A drone's electronics cover is held by a latch at the rear and by this piece at the front. The cover is tilted up at the rear and drawn out backward. Datum: deck surface z = 0, y toward the rear, mm.

- The cover's front lip is 24 wide and 6 high. It starts at y 1.1; the cover's wall follows at y 8.1. Only the lip's first 1.5 mm, a bead, is the full 6 high; behind it the top falls away at 20° toward the wall.
- Two M3 threads in the deck at (±9, −12.9).
- It holds the lip down against 10 N of wind lift, without play in height.
- It must survive daily opening outdoors, without paint to wear off.
- Only 100 are needed a year.

A strip that rises over the lip and ends in a short toe does the job, and it can be cut and bent without a special tool. Stainless 304 needs no paint.

The foot lies on the deck back to y −18. From y −6 a 45° slope climbs to the toe, whose underside is at z 6, level with the top of the lip. The toe ends at y 5: it covers 3.9 mm of the lip and stays 3.1 mm short of the cover's wall. This gap and the lip's fall behind its bead leave room to tilt; a lip of full height under the whole toe would jam. At 30 mm wide it overlaps the lip by 3 mm on each side.

Sheet of 0.8 mm is enough. The lift acts about 15 mm from the screws, where two 3.4 mm holes leave 23.2 mm of width: 10 × 15/(23.2 × 0.8²/6) = 61 MPa. Both bends have an inside radius of 0.8 mm, equal to the sheet.

The part in OpenSCAD (millimetres):

```openscad
// Canopy hook. Its foot lies toward -y, a slope of 45 degrees rises to y = 0, and the toe holds the canopy's front lip.

$fn = 96;

M3_CLEAR = 3.4;
CANOPY_Y = -8;
CANOPY_L = 220;
LIP = [24, 7, 6];
HOOK_T = 0.8;
HOOK_W = 30;
HOOK_FOOT = 18;
HOOK_TOE = 5;
HOOK_SCREWS = [for (x = [-9, 9]) [x, -139]];
HOOK_Y = CANOPY_Y - CANOPY_L / 2 - LIP[1] - 1.1;
eps = 0.01;

lip = LIP[2];
shift = HOOK_T * tan(22.5);

// Both faces of the sheet bend about the same centres.
low_bend = [-lip - 2 * shift, 2 * HOOK_T];
high_bend = [shift, lip - HOOK_T];

function arc(centre, r, from, to, steps = $fn / 8) =
    [for (i = [0:steps]) let (a = from + (to - from) * i / steps) centre + r * [cos(a), sin(a)]];

under = concat(
    [[-HOOK_FOOT, 0]],
    arc(low_bend, 2 * HOOK_T, -90, -45),
    arc(high_bend, HOOK_T, 135, 90),
    [[HOOK_TOE, lip]]
);
over = concat(
    [[HOOK_TOE, lip + HOOK_T]],
    arc(high_bend, 2 * HOOK_T, 90, 135),
    arc(low_bend, HOOK_T, -45, -90),
    [[-HOOK_FOOT, HOOK_T]]
);

module hole(d, depth) {
    translate([0, 0, -eps])
        cylinder(d = d, h = depth + 2 * eps);
}

difference() {
    rotate([90, 0, 90])
        linear_extrude(HOOK_W, center = true)
            polygon(concat(under, over));
    for (s = HOOK_SCREWS)
        translate([s[0], s[1] - HOOK_Y, 0])
            hole(M3_CLEAR, HOOK_T);
}
```
